- Two of these, identical, close face to face around the disc of a hygienic 2 inch valve. Datum: pipe axis and joint face.
- Pipe end: clamp ferrule to ASME BPE / ISO 2852, 64 mm across, bore 47.5, neck 50.8, end face at 38.
- Rubber seat, centred on the joint: bore 47.5, outside 60, 20.6 wide, with an outer rib 22 wide beyond radius 26. Round the stem, a collar 15.8 across on each side reaches out to 32 from the axis. The seat needs 10 to 15% squeeze across its 20.6 width; the rib needs room.
- Stem bushes lie in the joint face, one each side of the axis: 15.95 diameter, 32.6 to 47.6 from the axis, with an 18 x 3.8 flange at the inner end.
- A lock plate sits 48.5 from the axis; its lugs, 22.15 apart, straddle both pieces.
- Loads: 11 bar inside; 975 N from each bush along the pipe.
- Milk, beer, caustic, steam at 130 °C; wetted faces Ra 0.8 µm.
- At most 110 across. 10,000 a year.

The shape runs from a wide flange to a thin neck. Cut from 99 mm bar, about three quarters would become chips, so at 10,000 a year I forge it in 316L, anneal it, turn it in two chuckings, mill it and polish it.

The lugs fix the flange at 11 mm thick. The seat's recess is 9 mm deep, so two halves squeeze 20.6 mm of rubber to 18, or 13%, once steel meets steel. Outside radius 26 it deepens to 12 mm, which gives the 22 mm rib 24 mm of room. Most edges that meet rubber are broken by 0.4 mm.

Half of a 16 mm bore takes each bush, and a pocket 4 mm wide takes its 3.8 mm flange, so the bushes line up the halves.

Pressure over the 60 mm recess parts the joint with 3.1 kN. Four 8.4 mm holes for M8 screws share it, on a circle of 84 mm at 45 degrees to the stem, clear of the bores. The flange is cut flat at 48.5 mm for the plate.

CAD program (CadQuery, mm):

```python
"""Body half. Axis Z, joint face on z = 0, stem along Y."""

import math
import cadquery as cq

BORE_D, NECK_D, NECK_FILLET = 47.5, 50.8, 2.5
FERRULE_D, FERRULE_RIM, FERRULE_TAPER = 64, 2.85, 20
GASKET_CIRCLE, GASKET_R, GASKET_DEPTH = 56.5, 2, 1.6
HALF_L, FLANGE_D, FLANGE_T, EDGE = 38, 99, 11, 0.4
STEP_D, STEP_H, STEP_FILLET, CONE_H = 68, 17, 0.8, 21.5
BOLT_CIRCLE, BOLT_HOLE, BOLT_ANGLES = 84, 8.4, (45, 135, 225, 315)
TOP_FLAT = 48.5  # seat of the notched plate, from the pipe's axis
RECESS_D, RECESS_H = 60, 9
LOCK_W, LOCK_H = 4, 12  # groove for the seat's rib
POCKET_Y, POCKET_W = 34.5, 4  # pockets across the stem bore, for the bushes' flanges
FIT = 0.05
BUSH_D = 16
BUSH_FLANGE_D = 18
FERRULE_BACK = HALF_L - FERRULE_RIM - (FERRULE_D - NECK_D) / 2 * math.tan(math.radians(FERRULE_TAPER))


def corner(*points):
    """Selector of the sketch's vertices at these points."""
    first, *others = [cq.selectors.NearestToPointSelector((*p, 0)) for p in points]
    for other in others:
        first = first + other
    return first


bore, neck, step, flange, ferrule = (d / 2 for d in (BORE_D, NECK_D, STEP_D, FLANGE_D, FERRULE_D))
recess = RECESS_D / 2
section = (
    cq.Sketch()
    .polygon([
        (recess, 0), (flange, 0), (flange, FLANGE_T), (step, FLANGE_T), (step, STEP_H), (neck, CONE_H),
        (neck, FERRULE_BACK), (ferrule, HALF_L - FERRULE_RIM), (ferrule, HALF_L), (bore, HALF_L), (bore, RECESS_H),
        (recess - LOCK_W, RECESS_H), (recess - LOCK_W, LOCK_H), (recess, LOCK_H), (recess, 0),
    ])
    .vertices(corner((neck, CONE_H), (neck, FERRULE_BACK))).fillet(NECK_FILLET).reset()
    .vertices(corner((step, FLANGE_T), (step, STEP_H))).fillet(STEP_FILLET).reset()
    .vertices(corner((bore, RECESS_H))).fillet(EDGE).reset()
    .vertices(corner((flange, 0), (flange, FLANGE_T), (ferrule, HALF_L), (recess, 0), (recess - LOCK_W, RECESS_H)))
    .chamfer(EDGE).reset()
    .push([(GASKET_CIRCLE / 2, HALF_L - GASKET_DEPTH + GASKET_R)]).circle(GASKET_R, mode="s").reset()
)
half = cq.Workplane("XZ").placeSketch(section).revolve(360, (0, 0, 0), (0, 1, 0))

bolt_holes = (
    cq.Workplane("XY")
    .polarArray(BOLT_CIRCLE / 2, BOLT_ANGLES[0], 360, len(BOLT_ANGLES))
    .circle(BOLT_HOLE / 2)
    .extrude(HALF_L)
)
half = half.cut(bolt_holes)

# half of the stem bore
half = half.cut(cq.Workplane("XZ").circle(BUSH_D / 2).extrude(FLANGE_D, both=True))

# its edges are broken where they close over the seat's collars
edge_x = BUSH_D / 2 + EDGE
edge_break = (
    cq.Workplane("XZ")
    .polyline([(-edge_x, 0), (edge_x, 0), (edge_x - 1, 1), (1 - edge_x, 1)])
    .close()
    .extrude(POCKET_Y, both=True)
)
half = half.cut(edge_break)

pockets = (
    cq.Workplane("XY")
    .pushPoints([(0, -POCKET_Y), (0, POCKET_Y)])
    .slot2D(BUSH_FLANGE_D + POCKET_W, POCKET_W)
    .extrude(BUSH_FLANGE_D / 2 + FIT)
)
half = half.cut(pockets)

beyond_flat = (
    cq.Workplane("XY", origin=(0, TOP_FLAT, 0))
    .box(FLANGE_D, FLANGE_D, HALF_L, centered=(True, False, False))
)
result = half.cut(beyond_flat)
```
